- Turns a servo's output into the push and pull of a control rod.
- Heights are from the top of the servo's boss, which is fixed; the horn may reach 9.6 mm.
- Shaft: 25 V-shaped spline teeth, 5.92 mm over the tips and 5.4 mm at the roots, from 0.2 to 3.6 mm, with an M3 thread in its end. The screw's head is 5.6 mm across and 2.4 mm high.
- Rod ends fix in 1.4 mm holes, at a choice of radii from about 8 to 17 mm.
- The pilot must be able to put an arm within 2 degrees of any angle.
- Load: 1.27 N m, which is 75 N at 17 mm.
- Outdoors, in rain and vibration; 5,000 a year.

A spline tooth is 14.4 degrees, far too coarse for one arm. Six arms at 60 degrees combine with it to give steps of 2.4 degrees, so one arm is always within 1.2 of the angle wanted.

Each arm has four holes, from 7.9 to 17.2 mm, and is 2.2 mm thick. With 74 N in the last hole, the section through the first bends at about 33 MPa, which glass-filled nylon carries. The arms taper toward the tip, and 2.2 mm of material remains beyond the last hole.

The arms sit 4.2 mm above the boss, which leaves room for rod ends underneath. The moulded socket is 0.04 mm under the spline for a push fit without shake, and a cone at its mouth guides it on. A 1 mm web takes the screw's clamp, and the head lies flush in a 6.2 mm well.

The part in CadQuery (millimetres):

```python
"""Horn. Six-arm horn; z = 0 is the underside of its hub, 0.4 above the top of the servo's boss.

SPLINE_Z, HORN_Z and ARM_Z are heights from the servo's underside, where the top of the boss is at 39.6.
"""

from math import acos, atan, atan2, cos, pi, sin
import cadquery as cq

SPLINE_TEETH, SPLINE_D, SPLINE_ROOT, SPLINE_LAND, SPLINE_Z = 25, 5.92, 5.4, 0.08, (39.8, 43.2)  # 25-tooth servo spline, 90 degree V teeth
ARMS, ARM_T, ARM_TIP_R, ARM_REACH, ARM_ROOT = 6, 2.2, 2.7, 20.1, 7.8
ARM_HOLES, ARM_HOLE_D, ARM_HOLE_FIRST, ARM_HOLE_PITCH = 4, 1.4, 7.9, 3.1
HORN_Z, ARM_Z, HORN_HUB_D, HORN_RIM_H = 40, 43.8, 11.4, 0.6
HORN_WELL_D, HORN_WEB, HORN_HOLE = 6.2, 1, 3.2
HORN_CROTCH_R = 0.6
HORN_GRIP = 0.04  # the socket is this much under the spline: a push fit


def on_circle(r, angle):
    return r * cos(angle), r * sin(angle)


def spline(under=0):
    """The 25-tooth servo spline, the first tooth on +X."""
    tip, root, step = (SPLINE_D - under) / 2, (SPLINE_ROOT - under) / 2, 2 * pi / SPLINE_TEETH
    crest, foot = SPLINE_LAND / SPLINE_D, step / 2 - SPLINE_LAND / SPLINE_ROOT
    tooth = [(root, -foot), (tip, -crest), (tip, crest), (root, foot)]
    points = [on_circle(r, k * step + a) for k in range(SPLINE_TEETH) for r, a in tooth]
    return cq.Workplane("XY").polyline(points).close()


def revolved(points):
    """A half section (r, z) revolved about Z."""
    return cq.Workplane("XZ").polyline(points).close().revolve(360, (0, 0, 0), (0, 1, 0))


arm_z, socket = ARM_Z - HORN_Z, SPLINE_Z[1] - HORN_Z
top = arm_z + ARM_T + HORN_RIM_H
root, tip = cq.Vector(*on_circle(ARM_ROOT, pi / ARMS)), cq.Vector(ARM_REACH - ARM_TIP_R, 0)
a = atan((root.y - tip.y) / (root.x - tip.x)) + pi - acos(ARM_TIP_R / (root - tip).Length)
touch = tip + cq.Vector(*on_circle(ARM_TIP_R, a))
touch_r, touch_a = touch.Length, atan2(touch.y, touch.x)
arm_angles = [pi / 2 + k * 2 * pi / ARMS for k in range(ARMS)]

star = cq.Sketch()
for angle in arm_angles:
    start, end = on_circle(touch_r, angle - touch_a), on_circle(touch_r, angle + touch_a)
    star = (
        star.segment(on_circle(ARM_ROOT, angle - pi / ARMS), start)
        .arc(start, on_circle(ARM_REACH, angle), end)
        .segment(end, on_circle(ARM_ROOT, angle + pi / ARMS))
    )
crotch = ARM_ROOT + 0.1
star = (
    star.assemble()
    .reset()
    .vertices(cq.selectors.BoxSelector((-crotch, -crotch, -1), (crotch, crotch, 1)))
    .fillet(HORN_CROTCH_R)
    .reset()
)

holes = [
    on_circle(ARM_HOLE_FIRST + k * ARM_HOLE_PITCH, angle)
    for angle in arm_angles
    for k in range(ARM_HOLES)
]
arms = (
    cq.Workplane("XY", origin=(0, 0, arm_z))
    .placeSketch(star)
    .extrude(ARM_T, taper=1)
    .faces(">Z")
    .edges()
    .fillet(0.3)
    .cut(cq.Workplane("XY").pushPoints(holes).circle(ARM_HOLE_D / 2).extrude(top))
)

r = HORN_HUB_D / 2
hub = revolved([(0, 0), (r - 0.1, 0), (r, arm_z), (r, arm_z + ARM_T), (r - 0.03, top), (0, top)])
well = revolved([(0, socket), (HORN_HOLE / 2, socket), (HORN_HOLE / 2, socket + HORN_WEB), (HORN_WELL_D / 2 - 0.05, socket + HORN_WEB),
                 (HORN_WELL_D / 2, top), (0, top)])

result = (
    arms.union(hub)
    .faces("<Z or >Z")
    .edges()
    .fillet(0.25)
    .cut(well)
    # Socket for the 25-tooth spline
    .cut(spline(HORN_GRIP).extrude(socket))
    .cut(cq.Workplane(obj=cq.Solid.makeCone(SPLINE_D / 2 + 0.1, SPLINE_ROOT / 2 - 0.05, 0.4)))
)
```
